Service staff open a machine-mounted junction box by removing this part, which otherwise keeps hands and oil mist from the wiring. Taking x from the middle and z from the underside of the box, which is 190 wide and 450 high, it seats on six M4 inserts at x = ±87, z = 80, 260 and 440, and stays above an operator panel that ends at z = 73. Between the inserts it has to keep a foam frame squeezed, 14.5 mm wide along the sides and pressing with a few tens of kPa. Its back carries two M4 weld studs, one for its earth lead at x = −40, z = 355 and one for a cable tie mount at x = −53, z = 300. One person holds it in one hand while the last screw comes out; output is 200 boxes a year.

Foam pushes outward along 180 mm between screws, so bending stiffness sets the thickness. In 2.5 mm DC01 the cover is (2.5 / 1.5)³ = 4.6 times as stiff as in 1.5 mm, which lets six screws hold the seal without folded edges. It weighs 184 × 370 × 2.5 × 7.85 × 10⁻⁶ = 1.34 kg, still a one-hand load.

The plate is 184 × 370. It runs from z = 75 to 445, which leaves 2 mm above the panel, 5 mm below the box's top and 3 mm at each side.

The 4.5 mm holes sit 5 mm from the edges. That leaves 2.75 mm of metal, more than the thickness, and puts the screws as far outside the seal as they can go.

It is a flat laser-cut blank with brushed edges, powder-coated once both studs are welded on; the model shows the blank without them. Corners of 1 mm radius take off the sharp points.

The model, in FreeCAD:

```python
"""Cover, lying flat with its middle at the origin: y points up the box, and z = 0 is the face that seats on the inserts."""

import FreeCAD as App
import Part
from FreeCAD import Vector

LID_W, LID_R = 184, 1
LID_T = 2.5  # keeps the foam squeezed between the screws
COVER_Z, COVER_H = 260, 370
SCREW_X, COVER_PITCH = 87, 180
COVER_SCREWS = [(x, COVER_Z + row * COVER_PITCH) for x in (-SCREW_X, SCREW_X) for row in (-1, 0, 1)]
CLEAR_M4 = 4.5  # ISO 273 medium

cover = Part.makeBox(LID_W, COVER_H, LID_T, Vector(-LID_W / 2, -COVER_H / 2, 0))
corners = [e for e in cover.Edges if e.BoundBox.ZLength > LID_T / 2]
cover = cover.makeFillet(LID_R, corners)

holes = [Part.makeCylinder(CLEAR_M4 / 2, LID_T + 2, Vector(x, z - COVER_Z, -1)) for x, z in COVER_SCREWS]
cover = cover.cut(holes)

result = cover
Part.show(result)
```
